- Holds a low-voltage copper bar at a fixed distance from another bar or from an earthed steel bracket.
- Datum: its axis and one end face. The two parts it separates have flat faces, 40 mm wide and 60 mm apart.
- An M10 screw comes in from each end, into a brass insert 16 mm in diameter and 26 mm long, flush with the end face. Each insert has a groove 1 mm deep.
- Working voltage 231 V, test voltage 3 kV; dust may settle on it. Surface path: at least 75 mm.
- Fault: two bars push apart with about 1 kN/m × 0.14 m + 3.6 kN/m × 0.11 m = 0.5 kN.
- Room: beside one end, a nut and washer come within 30 mm of the axis.
- Dry indoor air, next to warm copper.
- 1,500 a year, all alike.

The distance is given, so the body is 60 mm long. A plain cylinder would also have only 60 mm of surface path, short of the 75 asked for. Three ribs lengthen it to about 85 mm.

The ribs are 50 mm in diameter, which stays 5 mm clear of the nearby nut and washer. Their flanks slope and all corners have a 2 mm radius, so the resin fills them and dust brushes off.

The root is 36 mm in diameter. That leaves 10 mm of resin round each insert, and the end faces lie within the 40 mm bars. The resin flows into the inserts' grooves and holds them against the 0.5 kN pull.

Between the inserts' inner ends there are 60 − 2 × 26 = 8 mm of solid epoxy for the 3 kV test. The middle rib surrounds this gap, where no brass stiffens the body.

Epoxy insulates and bonds to the brass. At 1,500 a year, a pressure gelation mould is worth having.

CAD program (build123d, mm):

```python
"""LV stand-off."""

from build123d import *

INSERT_D = 16
POST_INSERT_L = 26
INSERT_GROOVE = (1, 18, 4)  # depth, distance from the face and width
INSERT_TAIL_R = 2
STANDOFF_L = 60
STANDOFF_END_D = 36
STANDOFF_D = 50
STANDOFF_RIBS = 3


def insert_body(length, diameter=INSERT_D):
    """A brass insert below its contact face at z = 0; the resin locks into its groove."""
    groove_depth, groove_at, groove_w = INSERT_GROOVE
    with BuildPart() as body:
        with BuildSketch(Plane.XZ):
            Rectangle(diameter / 2, length, align=(Align.MIN, Align.MAX))
            with Locations((diameter / 2 - groove_depth, -groove_at)):
                Rectangle(diameter, groove_w, align=(Align.MIN, Align.MAX), mode=Mode.SUBTRACT)
        revolve(axis=Axis.Z)
        fillet(body.edges().sort_by(Axis.Z)[0], INSERT_TAIL_R)
    return body.part


def insulator(flank, radius, foot, head):
    """An epoxy post along z, from its flank's diameters and heights, with room for the pieces at its foot and its head."""
    with BuildPart() as post:
        with BuildSketch(Plane.XZ) as section:
            Polygon((0, 0), *[(d / 2, z) for d, z in flank], (0, flank[-1][1]), align=None)
            fillet(section.vertices().filter_by(lambda v: v.X > 1), radius)
        revolve(axis=Axis.Z)
        add(foot, rotation=(180, 0, 0), mode=Mode.SUBTRACT)
        with Locations((0, 0, flank[-1][1])):
            add(head, mode=Mode.SUBTRACT)
    return post.part


pitch = STANDOFF_L / (STANDOFF_RIBS + 0.5)
rib = ((STANDOFF_END_D, -0.4), (STANDOFF_D, -0.2), (STANDOFF_D, 0.2), (STANDOFF_END_D, 0.4))
ribs = [(d, (k + 0.75 + part) * pitch) for k in range(STANDOFF_RIBS) for d, part in rib]
brass = insert_body(POST_INSERT_L)

result = insulator([(STANDOFF_END_D, 0), *ribs, (STANDOFF_END_D, STANDOFF_L)], 2, brass, brass)
```
